The underside of an indoor robot needs a closed cover that clears 5 mm door strips, goes on last from below and comes off for service; 35,000 a year. From the robot's middle (left, back; minus is right or ahead) and the floor, the base plate's underside is 78 mm up with M4 threads at (±38, -150), (±138, -8) and (±92, 62), and the body's shells, 3 mm thick and 374 mm wide, end 69 mm up. Wheels 100 mm across and 40 mm wide stand at (±125, -82) and (0, 91), with axles 60 degrees to each side of straight ahead and straight back; stair sensors at (±101, -148) and (±76, 96) look out and 25 degrees down from about 38 mm up; and a lamp ring of 132 to 160 mm diameter round (0, -30) lights the floor.

The floor of the pan lies 22 mm up, well over a 5 mm strip, and its sides curve up to meet the shells with a 0.3 mm gap. Fourteen ribs reach up behind the shells' edge and keep the pan's edge an even 1 mm inside their outer face.

ABS 3 mm thick, moulded and painted silver, is enough because the pan carries only the lamp. Six hollow posts rise to the base plate. M4 screws go up inside them, so their heads sit deep and never touch the ground.

Each wheel opening is 98 x 43 mm. At the height of the pan's floor a wheel is only 87 mm long, which leaves over 5 mm at each end and 1.5 mm at each side. The pan therefore passes up over the finished wheels.

Four notches, 20 mm wide, run through the floor and up the side to 46 mm, and give the stair sensors their view. Six curved slots, 6 mm wide, let the lamp shine on the floor.

The part in build123d (millimetres):

```python
"""Base pan."""

import math
from bisect import bisect
from functools import cache
from build123d import *

WALL = 3
SEAM = 0.3  # gap between neighbouring panels
DRAFT = 1.5
FLOOR_GAP, HEM_Z = 22, 69
TORSO = [(60, 186, 194, 134, 2.25), (90, 188, 195, 136, 2.25), (130, 181, 181, 135, 2.35), (190, 163, 154, 128, 2.5), (250, 140, 131, 116, 2.6),
         (310, 121, 121, 102, 2.7), (370, 119, 127, 92, 2.85), (430, 126, 138, 89, 3), (490, 139, 155, 93, 3.2), (550, 154, 175, 103, 3.7),
         (610, 162, 196, 116, 4.3), (670, 162, 210, 131, 4.3), (740, 156, 216, 148, 3.9)]
PAN = [(FLOOR_GAP, 34), (25, 25), (30, 17), (37, 11), (46, 6), (57, 3), (HEM_Z, 1)]  # z, how far inside the hem
NOTCH_X, NOTCH_W, NOTCH_Z = 101, 20, 46
FINGER_T, FINGER_W, FINGER_L, FINGER_PLAY = 1.3, 5, 7, 0.25  # a rib that reaches past a seam, behind the next skin
DECK_FINGERS, PAN_FINGERS = ([b * s for b in bearings for s in (1, -1)] for bearings in ((10, 28, 48, 76, 104, 132, 164), (8, 24, 44, 80, 100, 124, 160)))
BASE_Y, WHEEL_D = -30, 100
WHEEL_SPOTS = {"left": (125, -82, 60), "right": (-125, -82, -60), "rear": (0, 91, 180)}  # x, y, bearing of the axle: as far out as the pan lets them
ROLLER_D = 22
ROW = 9  # each row of rollers from the wheel's middle
BASE_Z = 78
PAN_POSTS = [(x * s, y) for x, y in ((38, -150), (138, -8), (92, 62)) for s in (1, -1)]
CLIFF_SPOTS = [(s * x, y, s * b) for x, y, b in ((NOTCH_X, -148, 18), (76, 96, 162)) for s in (1, -1)]  # x, y, bearing
NOTCH_Y = (-135, 84)
RING_R = (64, 82)


def curve(rows):
    """A natural cubic spline through rows (t, value, value, ...), as a function of t."""
    ts, n = [r[0] for r in rows], len(rows)
    h = [b - a for a, b in zip(ts, ts[1:])]

    def bends(v):
        up, m = [0] * n, [0] * n
        for i in range(1, n - 1):
            pivot = 2 * (h[i - 1] + h[i]) - h[i - 1] * up[i - 1]
            up[i], m[i] = h[i] / pivot, (6 * ((v[i + 1] - v[i]) / h[i] - (v[i] - v[i - 1]) / h[i - 1]) - h[i - 1] * m[i - 1]) / pivot
        for i in range(n - 2, 0, -1):
            m[i] -= up[i] * m[i + 1]
        return m

    columns = [(v, bends(v)) for v in list(zip(*rows))[1:]]

    def at(t):
        i = min(max(bisect(ts, t) - 1, 0), n - 2)
        b = (t - ts[i]) / h[i]
        a = 1 - b
        return [a * v[i] + b * v[i + 1] + ((a**3 - a) * m[i] + (b**3 - b) * m[i + 1]) * h[i] ** 2 / 6 for v, m in columns]

    return at


def faired(corners, each, closed=True):
    """Points on the fair curve that the corners pull on, so many to each corner."""
    c = [Vector(p) for p in corners]
    c = [c[-1], *c, *c[:2]] if closed else [c[0] * 2 - c[1], *c, c[-1] * 2 - c[-2]]
    spots = [(i, k / each) for i in range(len(c) - 3) for k in range(each)] + ([] if closed else [(len(c) - 4, 1)])
    blend = lambda v, t: v[0] * (1 - t) ** 3 + v[1] * (3 * t**3 - 6 * t * t + 4) + v[2] * (-3 * t**3 + 3 * t * t + 3 * t + 1) + v[3] * t**3
    columns = list(zip(*c))
    return [Vector(*(blend(v[i:i + 4], t) * (1 / 6) for v in columns)) for i, t in spots]


def loop(points):
    return Wire([Edge.make_spline(points, periodic=True, parameters=list(range(len(points) + 1)))])


def sunk(point, along, across, depth, axis):
    """A point of a section, moved within the section until it lies depth under the surface."""
    normal = along.cross(across).normalized()
    flat = normal - axis * normal.dot(axis)
    return point - flat * (depth / flat.dot(flat))


def sunk_ring(ring, ahead, depth, axis):
    return [sunk(p, ring[(k + 1) % len(ring)] - ring[k - 1], ahead[k] - p, depth, axis) for k, p in enumerate(ring)]


X, Y, Z = Vector(1, 0, 0), Vector(0, 1, 0), Vector(0, 0, 1)
torso_row = curve(TORSO)


def torso_point(bearing, z, depth=0):
    """The torso's skin at a height and a bearing (0 ahead, 90 left), or depth under it."""
    if depth:
        p, turn = torso_point(bearing, z), 0.0001
        return sunk(p, (torso_point(bearing + turn, z) - p) / turn, torso_point(bearing, z + 0.1) - p, depth, Z)
    half, front, back, full = torso_row(z)
    sx, sy = math.sin(math.radians(bearing)), -math.cos(math.radians(bearing))
    deep, full = (front, full) if sy < 0 else (back, 2 + (full - 2) * 0.6)
    r = ((abs(sx) / half) ** full + (abs(sy) / deep) ** full) ** (-1 / full)
    return Vector(r * sx * (1 - math.tan(math.radians(DRAFT)) * abs(r * sy) / half), r * sy, z)


def hem_ring(inset, z):
    ring = [torso_point(b + 5, HEM_Z) for b in range(-180, 180, 10)]
    return [Vector(p.X, p.Y, z) for p in sunk_ring(ring, [p + Z for p in ring], inset, Z)]


@cache
def pan_body(depth=0):
    profile = faired([(inset, z) for z, inset in PAN], 4, closed=False)
    rings = []
    for k, p in enumerate(profile):
        way = (profile[min(k + 1, len(profile) - 1)] - profile[max(k - 1, 0)]).normalized()
        rings.append(loop(hem_ring(p.X + depth * way.Y, p.Y + depth * (1 if k == 0 else -way.X))))
    return Solid.make_loft(rings)


def sewn(*parts):
    return Solid(Shell([f for part in parts for f in part.faces()])).fix()


SUB = Mode.SUBTRACT


def plane(origin, normal, x=None):
    normal = Vector(normal)
    return Plane(origin, x or (Y if abs(normal.X) > 0.9 else X), normal)


def heading(bearing):
    return Vector(math.sin(math.radians(bearing)), -math.cos(math.radians(bearing)), 0)


def oblong(u, v, w, h, r=0):
    with BuildSketch() as s:
        with Locations((u, v)):
            if 2 * r == w == h:
                Circle(r)
            elif 2 * r == min(w, h):
                SlotOverall(max(w, h), min(w, h), rotation=90 * (h > w))
            elif r:
                RectangleRounded(w, h, r)
            else:
                Rectangle(w, h)
    return s.face()


def prism(face, on, start, end):
    return Solid.extrude(on.offset(start) * face, on.z_dir * (end - start))


def block(x0, x1, y0, y1, z0, z1):
    return Solid.make_box(x1 - x0, y1 - y0, z1 - z0, Plane((x0, y0, z0)))


def cone(at, way, d, length, draft=0):
    """A round post or pin from a point, which widens by its draft."""
    if not draft:
        return Solid.make_cylinder(d / 2, length, plane(at, way))
    return Solid.make_cone(d / 2, d / 2 + length * math.tan(math.radians(draft)), length, plane(at, way))


def holes(spots, way, d, depth):
    """Holes that reach so deep to both sides of their points."""
    return [cone(Vector(p) - Vector(way) * depth, way, d, 2 * depth) for p in spots]


def rib(on, corners, thick):
    """A rib through corners (x, z) of a frame. It is so thick at its highest corner, and has draft from there down."""
    top = max(z for _, z in corners)
    a, b = ([on.from_local_coords((x, s * (thick / 2 + (top - z) * math.tan(math.radians(0.6))), z)) for x, z in corners] for s in (-1, 1))
    return sewn(*(Face(Wire.make_polygon(side)) for side in (a, b, *([a[k - 1], a[k], b[k], b[k - 1]] for k in range(len(a))))))


def finger(on, wall, root):
    """A rib whose tip passes a seam (z = 0; x points inward) and leads the next skin's wall, whose inside lies at x = wall, into line. root: its corners in its own wall."""
    near, deep = wall + FINGER_PLAY, root[0][1]
    return rib(on, [(near, root[-1][1]), (near + 0.1, 3), (near + 2, FINGER_L), (near + FINGER_W, FINGER_L), (near + FINGER_W + (FINGER_L - deep) / 60, deep), *root], FINGER_T)


AXLES = [Plane((x, y, WHEEL_D / 2), Z.cross(heading(b)), heading(b)) for x, y, b in WHEEL_SPOTS.values()]  # z outward, y up
PAN_FLOORS = [Vector(x, y, BASE_Z) for x, y in PAN_POSTS]


def wheel_opening(axle, length, high):
    return prism(oblong(0, 0, length, 2 * ROW + ROLLER_D + 3, 14), Plane(axle.origin - Z * WHEEL_D / 2, axle.x_dir, Z), 0, high)


def pan_notches(grow=0):
    """The cliff sensors look through them."""
    spans = [(-200, NOTCH_Y[0] + grow) if y < 0 else (NOTCH_Y[1] - grow, 200) for _, y, _ in CLIFF_SPOTS]
    return [block(x - NOTCH_W / 2 - grow, x + NOTCH_W / 2 + grow, *span, 0, NOTCH_Z + grow) for (x, _, _), span in zip(CLIFF_SPOTS, spans)]


def across_skin(bearing, z, up):
    """A frame on the torso's skin whose x points level and inward."""
    spot = torso_point(bearing, z)
    return Plane(spot, torso_point(bearing, z, 1) - spot, up)


depth = BASE_Z - FLOOR_GAP
with BuildPart() as p:
    add(pan_body())
    add(pan_body(WALL), mode=SUB)
    add(block(-250, 250, -250, 250, HEM_Z - SEAM, BASE_Z), mode=SUB)
    add([cone(f, -Z, 14, depth - 1, 1) for f in PAN_FLOORS])
    add([*(cone(f - Z * WALL, -Z, 10, depth, 1) for f in PAN_FLOORS), *holes(PAN_FLOORS, Z, 4.5, 4)], mode=SUB)
    add([wheel_opening(a, 98, HEM_Z) for a in AXLES], mode=SUB)
    add(pan_notches(), mode=SUB)
    add([finger(across_skin(b, HEM_Z, Z), WALL, [(inset + 2, min(z - HEM_Z, -1)) for z, inset in PAN[-3:]]) for b in PAN_FINGERS])
    with BuildSketch(Plane((0, BASE_Y, FLOOR_GAP - 1))):  # the light ring shines on the floor through these
        for k in range(6):
            SlotArc(Edge.make_circle(sum(RING_R) / 2, start_angle=60 * k + 7, end_angle=60 * k + 53), 6)
    extrude(amount=WALL + 2, mode=SUB)

result = p.part
```
